A robot joint needs a hollow link from its output flange back to an encoder ring behind the motor; it must copy the output's angle closely and keep a cable bundle, in a sleeve of 14.8 mm outside diameter, off the motor shaft, which spins at about 3,000 rpm. Measured from the end seated in the flange, the flange grips the first 14 mm in a 17.875 mm bore, the shaft surrounds it from 15.5 to 119 mm with a 19.5 mm bore, and the encoder ring, 17.96 mm in bore, is bonded on from 119.6 to 127.7 mm and runs in its own small ball bearing. That bearing may sit 0.15 mm off the axis, the output tilts slightly under load about a point 42 mm from the seated end, and 1,200 are made a year.

The piece has to be stiff in twist yet follow a bearing that isn't quite in line. A plain tube would press hard on that small bearing, so I saw a flexible coupling into it.

Four pairs of slits, each 0.8 mm wide and turned 90° to the next, leave two bridges of 4.5 mm per pair and 1 mm rings between pairs. They lie round the point 42 mm from the end about which the output tilts, so a tilt bends the coupling and hardly moves the tail. The slits also give a little lengthwise, which allows a light preload on the bearing. I estimate that 0.15 mm of offset then loads it with only about 0.5 N.

The stock is drawn 304 tube, 18 mm with a 1.5 mm wall, sawn to 128.7 mm. It is ground outside to 17.9 mm after slitting, for a press fit of 0.025 mm in the flange. That leaves 0.8 mm to the spinning shaft. Pressing it in takes some 2 to 3 kN, which would crush the slits, so the tube is pushed by a split collar clamped between its seat and the slits, never by its free end.

The part in build123d (millimetres):

```python
"""Shoulder cable tube. Keeps the harness off the motor shaft, and brings the output's angle back to the encoder.
Its crossed slits make a coupling that is stiff in twist and gives in bending and length, so that its end follows the tail bearing."""

import math
from types import SimpleNamespace as Sizes
from build123d import *
from build123d.topology import SkipClean

EFFICIENCY = 0.7


def cartridge(**sizes):
    """Adds the levels along the axis: z = 0 lies 45 mm from the end that is seated in the flange, and +z points toward that end."""
    j = Sizes(**sizes)
    j.race_top = j.ring - j.lip
    j.race_foot = j.race_top - j.race
    j.brim_foot = j.race_foot - BRIM
    j.seat = j.brim_foot - j.flange
    j.spline_foot = j.race_top + 1
    j.spline_top = j.spline_foot + j.spline_w
    j.wave_top = j.spline_top - WAVE_GAP
    j.wave_foot = j.wave_top - j.wave_w
    j.shaft_top = j.spline_top + j.seal_w - 1
    j.output = j.spline_top + j.output_w
    j.heads = j.output + j.link_wall
    j.neck_top = j.output + PILOT_HEIGHT + j.neck
    j.nose = j.wave_foot - NOSE_GAP
    j.shaft_seal_foot = j.nose - j.seal_w
    j.spring_foot = j.shaft_seal_foot - 1.5 - WAVE_SPRING
    j.front_bearing = j.spring_foot - j.bearing_w
    j.stator_top = j.seat - 1.5
    j.rotor_top = j.stator_top - END_TURNS
    j.rotor_foot = j.stator_top - j.stator_l + END_TURNS
    j.shield_top = j.stator_top - j.stator_l - 3
    j.rear_bearing = j.shield_top + 0.5 - j.bearing_w
    j.brake_top = j.rear_bearing - BRAKE_SPIGOT - SPIGOT_GAP
    j.brake_foot = j.brake_top - j.brake_l
    j.shaft_foot = j.brake_foot - 3.5
    j.tail = j.brake_foot - MOUNT_HEIGHT - READ_HEAD
    j.tube_end = j.tail - TAIL_BEARING_W - TAIL_END_PLAY - 1
    j.rollers = (j.race_foot + j.race_top - 3) / 2
    j.stack_circle = (j.carrier + j.stator) / 2
    j.rated = min(int(EFFICIENCY * j.watts / math.radians(j.speed)), j.mean)
    return j


BRIM = 3
END_TURNS = 4
WAVE_GAP = 1.7
NOSE_GAP = 1.5
WAVE_SPRING = 2
BRAKE_SPIGOT = 1.5
SPIGOT_GAP = 0.1
MOUNT_HEIGHT = 6
READ_HEAD = 2
TAIL_BEARING_W = 4
PILOT_HEIGHT = 3
TUBE_GRIND = 0.1
TAIL_END_PLAY = 0.1
SLIT_PAIRS, SLIT, SLIT_RING = 4, 0.8, 1  # the flexible coupling that is sawn into a cable tube
LARGE = cartridge(
    size=25, mean=140, peak=204, watts=560, holds=2.4, speed=180, preload=80, grams=dict(gear=520, race=790, stator=620, rotor=160, brake=330),
    outer=110, circle=102, screws=12, screw=4, screw_l=35, ring=16, lip=2.5, race=18, flange=4.5, mouth=94, pin_circle=102,
    spline=85, spline_w=12, flex=63, wave_w=9, seal=94, output_circle=77, places=16, skip=8, link_screw_l=35, dowel=4, dowel_l=20, output_w=5, pilot=64, link_wall=7, neck=12, clip=6.5,
    carrier=91, stator=76, stator_l=32, rotor=46, rotor_seat=28, journal=25, bearing=37, bearing_w=7, bearing_name=6805, snap=24.3, track=24, shaft_seal=32, collar=28, collar_seal=35, seal_w=4,
    hub=23, flats=22, encoder_seat=22, shaft_bore=19.5, tube=18, tube_wall=1.5, bridge=4.5, brake_l=14, stack=3, stack_l=30, encoder=42, tail_bore=20, tail_bearing=27, tail_name=6704, notch=6)


def chamfered(profile):
    """A profile of (r, z) corners; a third number breaks that corner."""
    points = []
    for before, p, after in zip(profile[-1:] + profile, profile, profile[1:] + profile):
        here = Vector(*p[:2])
        points += [here + (Vector(*q[:2]) - here).normalized() * p[2] for q in (before, after)] if len(p) > 2 else [here]
    return [(p.X, p.Y) for p in points]


def half_section(profile):
    return Face(Wire.make_polygon([(r, 0, z) for r, z in chamfered(profile)]))


def tube_top(j):
    return j.neck_top - 1.5


def tube_slits(j):
    """The foot of each pair of slits and the way that it opens, from the top down. They lie round the middle of the crossed roller bearing, about which the output tilts."""
    pitch = SLIT + SLIT_RING
    return [(j.rollers + ((SLIT_PAIRS - 1) / 2 - k) * pitch - SLIT / 2, 90 * k) for k in range(SLIT_PAIRS)]


j = LARGE

bore, outside, slits = j.tube / 2 - j.tube_wall, (j.tube - TUBE_GRIND) / 2, tube_slits(j)
levels = [j.tube_end, slits[-1][0] - SLIT_RING, slits[0][0] + SLIT + SLIT_RING, tube_top(j)]  # the ends of the tail, the coupling and the seat
with SkipClean(), BuildPart() as tube:
    revolve(half_section([*((outside, z) for z in levels), *((bore, z) for z in reversed(levels))]), Axis.Z, clean=False)
    for foot, angle in slits:
        with BuildSketch(Plane.XY.offset(foot)), PolarLocations(j.bridge / 2, 2, angle):
            Rectangle(j.tube, j.tube, align=(Align.MIN, Align.CENTER))
        extrude(amount=SLIT, clean=False, mode=Mode.SUBTRACT)

result = tube.part
```
